A plasma jet hangs beside a robot's tool carrier, and this part connects the jet's clamp to the carrier's flat side. From a datum on that side, at the height of the carrier's screws, two M5 threads lie at X −22 and X 3. The clamp has M4 threads at X −12, 28 and 56 mm below the datum, and at X 11.5, 42 mm below. The clamp is 44 mm high, and its threads open toward the carrier. The carrier's side runs down flat for 21 mm, then curves away slowly and still stands less than 1 mm off at the height of the upper clamp screw. A Ø36 hole runs through that side, centred at X −9, 24 mm below the datum. Allow 50 N in any direction at the nozzle, 196 mm below the datum. 300 a year, used in a factory.

The clamp's screws must go in from the carrier's side. Heads that stood out would clear it: the upper one inside the carrier's Ø36 hole, the one at X 11.5 by only 1 mm at the curve, the lowest with ample room. The plate swallows them all the same, so that nothing hangs on that 1 mm: 6 mm of 6061-T6, with Ø8 counterbores 4 mm deep that leave 2 mm under each M4 head. The heads end flush, and the plate lies flat on the carrier.

It is 47 × 74 mm with 4 mm corners, and it backs the clamp over its full height. The two Ø5.5 holes for the carrier lie 8 mm under the top edge, 17 mm clear of the clamp, so their heads are reached from outside with the clamp already fitted.

A 50 N push at the nozzle bends the plate at these holes with 50 × 0.196 = 9.8 N m. The net section is 36 × 6 mm, which gives 45 MPa, well under the alloy's yield. Outline and holes are milled from the counterbored side; the blank is then turned over and faced.

The model, in FreeCAD:

```python
"""Link plate."""

import FreeCAD as App
import Part
from FreeCAD import Vector

CLEAR = {3: 3.4, 4: 4.5, 5: 5.5, 6: 6.6}
SINK = {3: 6, 4: 8, 5: 9.5, 6: 11}

CARRIER_TAP_X = (-22, 3)
LINK_SCREW_Z = -142
FIXED_CLAMP_Z = -184
LINK = 6
LINK_WIDE = 47
LINK_Z = (-208, -134)
JET_CLAMP_TAPS = [(-12, 14), (-12, -14), (11.5, 0)]


def holes(d, depth, spots, z=0):
    """Round cutters that go into the plate from its face at y = 0."""
    return [Part.makeCylinder(d / 2, depth, Vector(x, 0, z + v), Vector(0, 1, 0)) for x, v in spots]


clamp_z = FIXED_CLAMP_Z - LINK_SCREW_Z
LINK_CUTS = (
    holes(CLEAR[4], LINK, JET_CLAMP_TAPS, clamp_z)  # drill (through)
    + holes(SINK[4], 4, JET_CLAMP_TAPS, clamp_z)  # sink (flat bottom)
    + holes(CLEAR[5], LINK, [(x, 0) for x in CARRIER_TAP_X])
)

middle_x = sum(CARRIER_TAP_X) / 2 + 3
link = Part.makeBox(LINK_WIDE, LINK, LINK_Z[1] - LINK_Z[0],
                    Vector(middle_x - LINK_WIDE / 2, 0, LINK_Z[0] - LINK_SCREW_Z))
corners = [e for e in link.Edges if e.BoundBox.YLength > LINK / 2]
link = link.makeFillet(4, corners)
link = link.cut(LINK_CUTS).removeSplitter()

result = link
Part.show(result)
```
